Two folding blades of a drone's rotor are held between a hub and this part, which must support the upper end of their pivots at 3,900 rpm, when each blade pulls outward with 1.9 kN and lifts 60 N about 0.25 m out. Its underside rests on two pillars with M4 countersunk screws 23.5 mm from the rotor's axis; at right angles to them, 24 mm from the axis, stand the 6 mm pivot screws, with heads 10 mm across and 1.5 mm high that must seat 3.0 mm above the underside. Round each pivot lies a 28 mm thrust washer with 0.05 mm of play, on which an 18 mm disc spring, 0.6 mm high as fitted, must press to give friction, and 240 are needed a year.

With this part above and the hub below, each pivot is held at both ends. If the cap takes half the pull, 950 N bears on 6 × 2.45 mm of hole, which is 65 MPa. That suits 7075-T6.

The cap is a disc 78 mm across and 4.5 mm thick, wide enough to cover both 28 mm washers fully. The blade's lift then presses on the washer's outer ring and doesn't bend the screw.

The spring sits in a recess 18.5 mm wide and 0.55 mm deep. With the 0.05 mm of play, that gives its 0.6 mm of height. It adds friction and carries nothing else.

Counterbores 1.5 mm deep put the pivot heads 3.0 mm above the underside, flush with the top. Four pockets, 16 mm wide and 3.2 mm deep, lighten the underside where neither washer nor pillar touches. The top has a shallow dish in the middle.

It is milled from plate on both sides, then tumbled.

The model, in CadQuery:

```python
"""Hub cap. Held down by the pillars' screws and the pivots' heads. Each blade's eye lies between two thrust washers, picked for 0.05 of play, so that hub and cap take its
flapping moment over the eye's whole width and the bush only its pull. The disc spring lies sunk in the cap, and gives nothing but friction."""

import cadquery as cq

clear = {2: 2.4, 2.5: 2.9, 3: 3.4, 4: 4.5, 5: 5.5}  # clearance holes
pillar_y = 23.5
cap_d = 78
cap_t = 4.5
cap_dish_d = 30
cap_dish = 0.8
cap_sink_d = 9
cap_pocket_d, cap_pocket, cap_pocket_spots = 16, 3.2, [(18, 22.5), (18, -22.5)]
pivot_x = 24
pivot_d = 6
pivot_head_d = 10
pivot_head_h = 1.5
disc_spring = (18, 6.2, 0.6)
blade_play = 0.05
spring_seat_d = disc_spring[0] + 0.5
spring_seat = disc_spring[2] - blade_play


def both(spots):
    """The spots and their mirror images across the middle line."""
    return [(side * x, *rest) for x, *rest in spots for side in ((1, -1) if x else (1,))]


top = cq.Workplane("XY", origin=(0, 0, cap_t))

cap = (
    cq.Workplane("XY")
    .circle(cap_d / 2)
    .extrude(cap_t)
    .edges("%CIRCLE")
    .chamfer(1)
    .copyWorkplane(top)
    .circle(cap_dish_d / 2)
    .cutBlind(-cap_dish)
    .copyWorkplane(cq.Workplane("XY"))
    .pushPoints(both(cap_pocket_spots))
    .circle(cap_pocket_d / 2)
    .cutBlind(cap_pocket)
    .pushPoints(both([(pivot_x, 0)]))
    .circle(spring_seat_d / 2)
    .cutBlind(spring_seat)
    .copyWorkplane(top)
    .pushPoints(both([(pivot_x, 0)]))
    .cboreHole(pivot_d + 0.1, pivot_head_d + 1, pivot_head_h)
    .pushPoints([(0, pillar_y), (0, -pillar_y)])
    .cskHole(clear[4], cap_sink_d, 90)
)

result = cap
```
